Each levelling foot of a water tank screws into a plate under the tank's cross beam. Please design that plate.

Take the foot's axis at the beam's underside as datum. The beam is a steel tube 120 mm wide with 16 mm corner radii, so 88 mm of its underside is flat. It ends 49 mm outboard of the axis, and its underside has a 24 mm hole on the axis for the stud. The stud is M20. A lock nut, 30 mm across flats, tightens against the plate from below.

The worst foot carries 12 kN, straight up. The plate is welded to the beam, and the floor below is often wet. There are 18 on each tank, so 1,800 a year.

The plate has two jobs: to give the stud enough thread, and to spread its force round the hole in the beam.

I make it 20 mm thick, one stud diameter. The 12 kN then shears about 1,090 mm² of thread at roughly 11 MPa. S235 is ample and welds to the beam without special care.

Across the beam it is 70 mm wide, which leaves 9 mm of flat on either side for a fillet weld. Along the beam it is 90 mm long, so it stops 4 mm short of the beam's end. Corners of 8 mm radius let the weld run round without a stop.

The outline is laser cut, and the hole is then drilled and tapped M20 right through. The underside stays flat for the lock nut.

The model, in build123d:

```python
"""Foot plate. The origin is on the foot's axis at the plate's underside, so the beam's underside is at z = 20; x runs along the beam."""

from build123d import *

FOOT_PLATE = 70
FOOT_PLATE_T = 20
PX = (1, 0, 0)
PY = (0, 1, 0)
NZ = (0, 0, -1)
UNDER = (Align.CENTER, Align.CENTER, Align.MAX)


def facing(out, spots):
    """Places whose z points along out."""
    return [Plane(spot, x_dir=PY if out[0] else PX, z_dir=out).location for spot in spots]


def drill(d, out, spots, depth):
    with Locations(*facing(out, spots)):
        Cylinder(d / 2, depth, align=UNDER, mode=Mode.SUBTRACT)


with BuildPart() as plate:
    with BuildSketch():
        RectangleRounded(FOOT_PLATE + 20, FOOT_PLATE, 8)
    extrude(amount=FOOT_PLATE_T)
    drill(20, NZ, [(0, 0, 0)], FOOT_PLATE_T)  # M20

result = plate.part
```
